Six upright plates, in three pairs, form the hub that works the jaws of a wooden claw. A larger plate holds them at the top. This part ties their lower ends together.

From the hub's centre line:
- The pairs point to 0, 120 and 240 degrees. Each plate is 3 mm thick and ends in a tenon 3 mm wide and 3 mm long. The tenons are centred 6.3 mm outward and 3.4 mm to either side of the pair's middle.
- Between the plates of each pair swings a 3 mm thick link. With the jaws shut, its inner edge comes to 12.9 mm from the centre line at this part's upper face.
- In a hard squeeze each tenon is pulled outward with 31 N.

The cap has to go on after the six plates, by hand and without glue, and stay on. 1,500 are needed a year.

All six tenons pull outward against one another, so a single closed plate balances them. It is cut by laser from 3 mm plywood, as thick as the tenons are long.

The outline is a hexagon 24 mm across flats. Its flats face the links at 12 mm from the centre, which leaves 0.9 mm when the jaws are shut. Beyond each mortise there is still about 4.1 mm of wood. The tenon would have to shear two strips of it: 31/(2 × 4.1 × 3) = 1.3 MPa, so the outline need not grow.

The six mortises have walls that bow inward, 0.3 mm tight at the ends and 0.1 mm across the sheet. The tenons crush these crests as the cap is pressed on, and that grip replaces glue. Neighbouring pairs are separated by a little over 3 mm of wood. A small hexagonal hole, 4.5 mm across flats, marks the centre.

The part in OpenSCAD (millimetres):

```openscad
// Hub cap.

$fn = 96;

SHEET = 3;
GRIP = 0.3;  // between the crests at a mortise's ends
SNUG = 0.1;  // between the crests across the sheet
EASE = 0.1;  // free at a mortise's corners
SIDE_PLAY = 0.4;  // on each side of a link
GAP = SHEET + 2 * SIDE_PLAY;  // between the two plates of a pair
PAIR = (GAP + SHEET) / 2;
SIDES = [-1, 1];
JAWS = [0, 120, 240];
CAP_FLATS = 24;
CAP_TENON_R = 6.3;
CAP_TENON = 3;
CAP_HOLE_FLATS = 4.5;
WALL_STEPS = 12;  // segments in each bowed wall

module hexagon(flats) {
    rotate(30) circle(r = flats / 2 / cos(30), $fn = 6);
}

// Arc from [corner, -half] through [crest, 0], short of its end at [corner, half].
function bowed_wall(corner, half, crest) =
    let (
        sag = corner - crest,
        r = (half * half + sag * sag) / (2 * sag),
        a = asin(half / r)
    )
    [for (i = [0 : WALL_STEPS - 1])
        let (t = a * (2 * i / WALL_STEPS - 1))
        [crest + r * (1 - cos(t)), r * sin(t)]];

// For a tenon of that width, along x: four walls that bow inward.
module mortise(length) {
    x = (length + EASE) / 2;
    y = (SHEET + EASE) / 2;
    end = (length - GRIP) / 2;
    side = (SHEET - SNUG) / 2;
    end_wall = bowed_wall(x, y, end);
    side_wall = bowed_wall(y, x, side);
    polygon(concat(
        end_wall,
        [for (p = side_wall) [-p[1], p[0]]],
        [for (p = end_wall) [-p[0], -p[1]]],
        [for (p = side_wall) [p[1], -p[0]]]
    ));
}

module cap() {
    linear_extrude(height = SHEET)
        difference() {
            hexagon(CAP_FLATS);
            hexagon(CAP_HOLE_FLATS);
            for (angle = JAWS, side = SIDES)
                rotate(angle)
                    translate([CAP_TENON_R, side * PAIR])
                        mortise(CAP_TENON);
        }
}

cap();
```
